Under each motor of a quadcopter, this part receives a plug-in landing leg. It sits against the flat underside of a 7 mm arm, centred on an 11 mm hole at the motor's axis, and shares the motor's four M3 x 16 screws, which lie on a 19 mm circle and enter threads 4 mm deep above the arm. The leg ends in a 7.4 mm spigot 14 mm long, with an O-ring 8.1 mm across near its tip and a shoulder 10.5 mm across at its foot. It is pushed in and pulled out by hand. In a rough landing the foot, 115.5 mm below the arm, takes 57 N upwards and 57 N sideways. Grass, dust and damp are normal. 20,000 pieces a year.

The side load tries to lever the spigot out, so the bore should be long and true. I make the socket 13 mm high, moulded in PA6-GF30, and ream the bore to 7.5 mm afterwards. That leaves 0.1 mm of play on the spigot and squeezes the O-ring by 0.3 mm all round, which holds the leg and still lets it pull out. The mouth is flared to lead the ring in.

Nylon creeps under screw heads, so each screw hole takes a metal sleeve 5.5 mm long. With the 7 mm arm, that leaves 3.5 mm of each 16 mm screw in the motor's 4 mm thread.

The seat is 27 mm across, wide enough to surround the screws, and the body narrows to the mouth. Four blind cores from the arm's side thin the thick places between the screws, which limits sink marks. The mould parts at the arm's face and needs no slides.

CAD program (FreeCAD, mm):

```python
"""Leg socket."""

import math
import FreeCAD as App
import Part
from FreeCAD import Vector

MOTOR_PCD = 19
SOCKET_D, SOCKET_END_D, SOCKET_H, SOCKET_FLANGE, SOCKET_BORE = 27, 20, 13, 5.5, 7.5
SOCKET_CORES = (8.2, 4.4, 2.6, 9.5)  # cored from the arm's side: how far out, across at mouth and floor, depth
LIMITER_D = 4.5  # metal sleeves take the motor screws' force past the nylon
DRAFT = 0.7


def polar(r, angle):
    return r * math.cos(math.radians(angle)), r * math.sin(math.radians(angle))


def cones(places, start_d, end_d, start, end):
    """Drafted bosses, or cored holes."""
    (low, low_d), (high, high_d) = sorted([(start, start_d), (end, end_d)])
    return [Part.makeCone(low_d / 2, high_d / 2, high - low, Vector(u, v, low)) for u, v in places]


def turned(corners):
    """A turned piece from its half section (radius, z)."""
    points = [Vector(u, 0, v) for u, v in corners]
    face = Part.Face(Part.makePolygon(points + points[:1]))
    return face.revolve(Vector(0, 0, 0), Vector(0, 0, 1), 360)


def slot(start, end, r, z):
    """A slot's outline at height z, along x between its end centres."""
    a, b = Vector(start, -r, z), Vector(end, -r, z)
    c, d = Vector(end, r, z), Vector(start, r, z)
    return Part.Wire([
        Part.LineSegment(a, b).toShape(),
        Part.Arc(b, Vector(end + r, 0, z), c).toShape(),
        Part.LineSegment(c, d).toShape(),
        Part.Arc(d, Vector(start - r, 0, z), a).toShape(),
    ])


MOTOR_HOLES = [polar(MOTOR_PCD / 2, 45 + 90 * k) for k in range(4)]


def leg_socket_moulding():
    r, (out, mouth, floor, deep) = SOCKET_BORE / 2, SOCKET_CORES
    socket = turned([(r - 0.1, 0), (SOCKET_D / 2, 0), (SOCKET_D / 2 - 0.1, -4), (SOCKET_END_D / 2 + 1, -SOCKET_H + 2.5), (SOCKET_END_D / 2 - 1, -SOCKET_H),
                     (r + 0.6, -SOCKET_H), (r - 0.3, -SOCKET_H + 1.2)])
    socket = socket.cut(cones(MOTOR_HOLES, LIMITER_D + 0.35, LIMITER_D + 0.2, 0, -SOCKET_FLANGE))

    # screw head pockets, open to the outside and wider towards the end
    start, end = MOTOR_PCD / 2, MOTOR_PCD / 2 + 6
    spread = SOCKET_H * math.tan(math.radians(DRAFT))
    pocket = Part.makeLoft([slot(start, end, 6.2 / 2, -SOCKET_FLANGE),
                            slot(start, end, 6.2 / 2 + spread, -SOCKET_FLANGE - SOCKET_H)], True, True)
    for k in range(4):
        socket = socket.cut(pocket.rotated(Vector(0, 0, 0), Vector(0, 0, 1), 45 + 90 * k))

    return socket.cut(cones([polar(out, 90 * k) for k in range(4)], mouth, floor, 0, -deep))


bore = Part.makeCylinder(SOCKET_BORE / 2, SOCKET_H, Vector(0, 0, -SOCKET_H))

result = leg_socket_moulding().cut(bore)
Part.show(result)
```
